A slewing ring's balls go in through a radial hole in its inner ring. This part closes that hole for good.

Sizes are from the ring's axis:
- The hole is 14 mm across and runs from the bore at radius 50 to the outer face at radius 94.
- Balls of 12 mm pass its outer end on a path of radius 95, centred on the hole.
- A 6 mm spring pin, parallel to the ring's axis, crosses the hole at radius 62 and holds the part.
- Passing balls must not touch it, since an edge there would mark them. It carries no ball load.
- Nothing may stand into the bore, where cables run.
- It lives in grease. 200 a year.

With no ball load to carry, the plug needs no hardening, so plain C45 turned to 13.96 mm slides into the 14 mm hole. It runs from radius 50 to 92, which keeps it out of the bore and 2 mm inside the outer face.

The balls need a groove across the outer end. A straight groove of 6 mm radius is simple to cut, but the balls' path is curved, and their inner side runs at radius 95 - 6 = 89: over the plug's half width of 6.98 mm it falls inward by 6.98² / (2 × 89) = 0.27 mm. The groove's centre therefore sits 0.4 mm inside the path, at radius 94.6. That leaves 0.4 mm under the ball at mid-groove and 0.13 mm at the plug's edges.

A 6 mm cross hole at radius 62 takes the pin, which also keeps the groove in line with the path.

The model, in build123d:

```python
"""Filler plug."""

from math import hypot
from build123d import *

class Round(float):
    """The radius of a section's inside corner, where a plain number would be a chamfer."""


SLIP = 0.02
LEAD_IN = 0.5
RACE_R = 95
BALL_D = 12
INNER_BORE_R = 50
FILLER_D = 14
FILLER_END = 92
FILLER_RELIEF = 0.4
FILLER_PIN_R = 62
FILLER_PIN_D = 6
FILLER_PLUG = [(0, INNER_BORE_R), (FILLER_D / 2 - SLIP, INNER_BORE_R, LEAD_IN), (FILLER_D / 2 - SLIP, FILLER_END, 0.3), (0, FILLER_END)]


def chamfered(points):
    """The corners of a section, with each chamfer as two."""
    corners = []
    for k, (r, z, *size) in enumerate(points):
        if not size:
            corners.append((r, z))
            continue
        for other in (points[k - 1], points[(k + 1) % len(points)]):
            share = size[0] / hypot(other[0] - r, other[1] - z)
            corners.append((r + (other[0] - r) * share, z + (other[1] - z) * share))
    return corners


def is_round(point):
    return isinstance(point[-1], Round)


def section(points):
    with BuildSketch(Plane.XZ) as sketch:
        with BuildLine():
            Polyline(chamfered([point[:2] if is_round(point) else point for point in points]), close=True)
        make_face()
        for r, z, radius in filter(is_round, points):
            fillet(sketch.vertices().sort_by_distance((r, z, 0))[0], radius)
    return sketch.sketch


with BuildPart() as piece:
    revolve(section(FILLER_PLUG))
    with Locations((0, 0, RACE_R - FILLER_RELIEF)):
        Cylinder(BALL_D / 2, 2 * FILLER_D, rotation=(0, 90, 0), mode=Mode.SUBTRACT)
    with Locations((0, 0, FILLER_PIN_R)):
        Cylinder(FILLER_PIN_D / 2, 2 * FILLER_D, rotation=(90, 0, 0), mode=Mode.SUBTRACT)

result = piece.part
```
